On the front of a robot's painted lower arm, slings and slack cables brush against the iron and wear the paint; 300 small rubbing pads a year are to prevent that. Each sits on a flat strip of the arm 53 mm wide and much longer than that, with one M6 thread, the datum, 25 mm from the strip's outer edge, where a bevel begins, in a workshop with oil mist and grinding dust.

The pad only has to be soft, oil-proof and easy to renew, so it is cut from 5 mm NBR sheet. At 44 mm wide it leaves 3 mm of the flat free at the outer edge and 6 at the inner, and its edges don't hang over the arm's bevel. It is 50 long, and its corners are rounded to 6 so that a passing cable doesn't lift them.

A single 6.6 mm hole in the middle takes the M6 screw. The screw's head then lies on top of the rubber. That is good enough for brushing contact, but a hard blow or a tight sling would meet the head first.

The part in OpenSCAD (millimetres):

```openscad
// Arm pad.

$fn = 96;

CLEARANCE = 6.6;  // M6, ISO 273 medium
PAD_SIZE = [44, 50, 5];
CORNER_RADIUS = 6;
eps = 0.01;

module centred(size, radius) {
    offset(r = radius)
        square([size[0] - 2 * radius, size[1] - 2 * radius], center = true);
}

module plate(thickness) {
    difference() {
        linear_extrude(thickness)
            centred(PAD_SIZE, CORNER_RADIUS);
        translate([0, 0, -eps])
            cylinder(d = CLEARANCE, h = thickness + 2 * eps);
    }
}

plate(PAD_SIZE[2]);
```
